Needed at 12,000 a year, two to a pipette, this rod links the plastic stripper that pushes off used tips to the yoke that the thumb drives 6 mm down. From the floor of its 1.94 mm hole in the stripper, which is 6 mm deep, it runs up through 2.3 mm guide holes at 6.1 to 8.1 mm and 17.6 to 24.5 mm, then through a return spring of 2.7 mm inside and 3.6 mm outside diameter, to a 2.1 mm hole in the 5 mm thick yoke, whose underside is 54.5 mm up, with 5 mm free above the yoke. The rod must hold the yoke both ways, give the spring a seat under it and carry up to 34 N downward, yet stripper and rods must pull out downward together with hand tools, to be autoclaved at 121 °C.

Stripper and rods leave downward through 2.3 mm holes, so the rod can have no head or fixed shoulder. It is a straight 2 mm pin, 61 mm long, with two grooves for removable retaining clips.

The grooves are 1.5 mm across and 0.5 mm wide. Their facing edges lie 54.5 and 59.5 mm up, so that the clips enclose the 5 mm yoke. The lower clip takes the thumb's push and is also the spring's seat; the upper one keeps the yoke from lifting off. The rod ends 1 mm above the upper groove, which leaves metal behind that clip.

The knurled foot is 0.06 mm larger than the stripper's hole and holds by its press fit. Both ends are chamfered, to find their holes. Over the 30 mm between block and yoke, buckling would take π² × 193,000 × 0.785 / 30² = 1,660 N, far above 34 N.

Stainless 304 stands the autoclave. The pin is cut and pointed on a cold header; the knurl is rolled and the grooves are turned afterwards.

CAD program (CadQuery, mm):

```python
"""Ejector rod. Knurled into the stripper; with its two clips off, the stripper pulls out"""

import cadquery as cq

ROD_D = 2
ROD_Y = 5
ROD_L = 61
YOKE_Y = 59.5
YOKE_H = 5
GROOVE_D = 1.5
GROOVE_W = 0.5
GROOVES_Y = [YOKE_Y - GROOVE_W, YOKE_Y + YOKE_H]

r = ROD_D / 2
grooves = [p for z in (y - ROD_Y for y in GROOVES_Y) for p in ((r, z), (GROOVE_D / 2, z), (GROOVE_D / 2, z + GROOVE_W), (r, z + GROOVE_W))]

result = (
    cq.Workplane("XZ")
    .polyline([(0, 0), (r - 0.2, 0), (r, 0.4), *grooves, (r, ROD_L - 0.4), (r - 0.2, ROD_L), (0, ROD_L)])
    .close()
    .revolve(360, (0, 0), (0, 1))
)
```
